Needed: ten a year of the piece that joins the tops of two guide rods on a desk plotter and stops the carriage from leaving them. The datum is midway between the rods, on the piece's underside.
- The rods are 5.3 mm across and stand 10.5 mm to either side. They reach 9.5 mm above the datum.
- The piece rests on the ends of 6.2 mm sleeves round the rods.
- The carriage has two upright plates, parallel to the plane of the rods. Their top edges lie 3.7 to 6.7 mm from that plane on both sides, and must strike the piece.
- A bracket outside one plate rises past the piece, 6.7 mm from the rods' plane. A capacitor passes 19.7 mm from the datum along the line of the rods.
- Someone may pick the plotter up by its carriage: 2 N.

The piece is a small strip with two holes, caught between a stop that it must provide and a bracket that it must miss. It is routed from 3 mm faced MDF, which is ample for 2 N.

At 12 mm wide it reaches 6 mm from the rods' plane. That covers 2.3 mm of each plate's edge and clears the passing bracket by 0.7 mm. At 37 mm long it ends 18.5 mm from the middle, 1.2 mm short of the capacitor, with 5.3 mm of material beyond each hole.

The holes are 5.4 mm, 0.1 mm over the rods, so the strip holds their spacing and leaves a film for glue. The sleeves set its height. A 0.3 mm chamfer on one face guides the rods in, and the outside corners have a 1 mm radius.

The model, in build123d:

```python
"""Top tie, drawn upside down: the chamfered face, up here, is the underside on the plotter."""

from build123d import *

rod_pitch = 21
sheet = 3  # white-faced MDF
tie_length, tie_width, tie_corner, tie_hole = 37, 12, 1, 5.4
lead_in = 0.3  # chamfer at the mouths of holes


def with_lead_in(d):
    """The sizes of a countersunk hole whose mouth is broken by the lead-in."""
    return {"radius": d / 2, "counter_sink_radius": d / 2 + lead_in, "counter_sink_angle": 90}


with BuildPart() as tie:
    with BuildSketch():
        RectangleRounded(tie_length, tie_width, tie_corner)
    extrude(amount=sheet)
    with Locations((0, 0, sheet)), GridLocations(rod_pitch, 0, 2, 1):
        CounterSinkHole(**with_lead_in(tie_hole))

result = tie.part
```
